The powered arm of a toy robot needs a last gear that drives the output shaft, yet slips when a child forces the arm. It turns on the acetal shaft's 6 mm stem, a quarter as fast as its pinion: module 0.5, 20° pressure angle, 10 teeth shifted out by 0.25 module, face 4.5 mm wide, centres 12.44 mm apart. On one side lies the shaft's flange with six conical dogs on a 6.5 mm radius, each 0.8 mm high, 1.6 mm across its tip, with 45° flanks. On the other a spring, 8.4 mm outside and 8 mm long when fitted, presses with 20 N; its far seat is 11.5 mm from the flange. Beside the spring the pinion's own wheel, 15.65 mm across, runs 1 mm from the gear's face. The drive works at 0.12 N m and slips at about 0.21 N m, greased, in a closed box. We need 200,000 a year.

A quarter of the pinion's speed means 40 teeth. The spring's seat and fitted length leave 11.5 − 8 = 3.5 mm for the gear's width, so the tooth has to live with that. At slip the tooth force is 0.21/0.010 = 21 N, and the root sees about 21/(3.5 × 0.5 × 0.36) = 33 MPa, roughly half of what acetal yields at. The shaft is acetal too, a pair that squeaks and wears when dry, so stem and dogs depend on their grease.

The teeth are shifted in by 0.25 module to match the pinion. Six conical pockets take the dogs with 0.04 mm to spare, so the gear lies flat on the flange. They leave 1.1 mm to the tooth roots and 1.8 mm to the bore. The bore is 6.1 mm, with a lead-in on the spring's side. It is injection moulded, with a pin gate on that same face, just outside the spring. There the pinion's wheel reaches to 4.6 mm from the gear's axis, and when the gear rides out over the dogs only 1 − 0.8 = 0.2 mm is left between them, which a gate's stub on a flat face can fill. So the gate is sunk in a dimple 2 mm across and 0.5 mm deep, centred 5.5 mm from the axis and midway between two pockets.

CAD program (FreeCAD, mm):

```python
"""Clutch gear."""

import math
import FreeCAD as App
import Part
from FreeCAD import Vector

DRAFT = 0.8
RUN = 0.1  # on diameter, between the bore and the greased stem
LEAD_IN = 0.3  # at the mouth of a bore
MODULE, PRESSURE, SHIFT, ADDENDUM, BACKLASH = 0.5, 20, 0.25, 0.9, 0.05
CLUTCH_T = 40
CLUTCH_Z = (5.5, 9)
SHAFT_STEM = 6
CLUTCH_DOGS, DOG_R, DOG_D, DOG_H = 6, 6.5, 3.2, 0.8
GATE_R, GATE_D, GATE_SINK = 5.5, 2, 0.5  # the gate's dimple: its place, width and depth


def tan(degrees):
    return math.tan(math.radians(degrees))


def polar(r, degrees):
    return r * math.cos(math.radians(degrees)), r * math.sin(math.radians(degrees))


def post(x, y, z0, z1, d, draft=DRAFT):
    """A round boss or hole, d across at z0, that widens toward z1."""
    high = abs(z1 - z0)
    return Part.makeCone(d / 2, d / 2 + high * tan(draft), high, Vector(x, y, z0), Vector(0, 0, z1 - z0))


def gear_face(teeth):
    """An involute wheel with a tooth on +X. Pinions are shifted out and wheels in."""
    shift, angle = -SHIFT, math.radians(PRESSURE)
    pitch = MODULE * teeth / 2
    base, tip, root = pitch * math.cos(angle), pitch + MODULE * (ADDENDUM + shift), pitch - MODULE * (1.25 - shift)

    def flank(r, tooth, side):
        roll = math.acos(min(base / r, 1))
        half = (math.pi / 2 + 2 * shift * math.tan(angle) - BACKLASH / MODULE) / teeth + math.tan(angle) - angle - math.tan(roll) + roll
        return Vector(*polar(r, tooth * 360 / teeth + side * math.degrees(half)), 0)

    middle = (root + tip) / 2
    edges = []
    for k in range(teeth):
        edges += [
            Part.Arc(flank(root, k, -1), flank(middle, k, -1), flank(tip, k, -1)).toShape(),
            Part.LineSegment(flank(tip, k, -1), flank(tip, k, 1)).toShape(),
            Part.Arc(flank(tip, k, 1), flank(middle, k, 1), flank(root, k, 1)).toShape(),
            Part.LineSegment(flank(root, k, 1), flank(root, (k + 1) % teeth, -1)).toShape(),
        ]
    return Part.Face(Part.Wire(edges))


def gear(teeth, wide, bore):
    """Its bore has a lead-in at Z = 0, the spring's side; the flange lies on the other."""
    wheel = gear_face(teeth).extrude(Vector(0, 0, wide))
    wheel = wheel.cut(Part.makeCylinder(bore / 2, wide + 2, Vector(0, 0, -1)))
    return wheel.cut(Part.makeCone(bore / 2 + LEAD_IN, bore / 2, LEAD_IN))


def dogs(z, grow=0.0):
    """The clutch's teeth: cones that ride out of their pockets under overload."""
    return [post(*polar(DOG_R, k * 360 / CLUTCH_DOGS), z - DOG_H - grow, z, DOG_D - 2 * DOG_H, 45) for k in range(CLUTCH_DOGS)]


wide = CLUTCH_Z[1] - CLUTCH_Z[0]
part = gear(CLUTCH_T, wide, SHAFT_STEM + RUN)
for dog in dogs(wide, 0.04):
    part = part.cut(dog)
part = part.cut(post(*polar(GATE_R, 180 / CLUTCH_DOGS), GATE_SINK, 0, GATE_D))  # keeps the gate's stub off the pinion's wheel

result = part
Part.show(result)
```
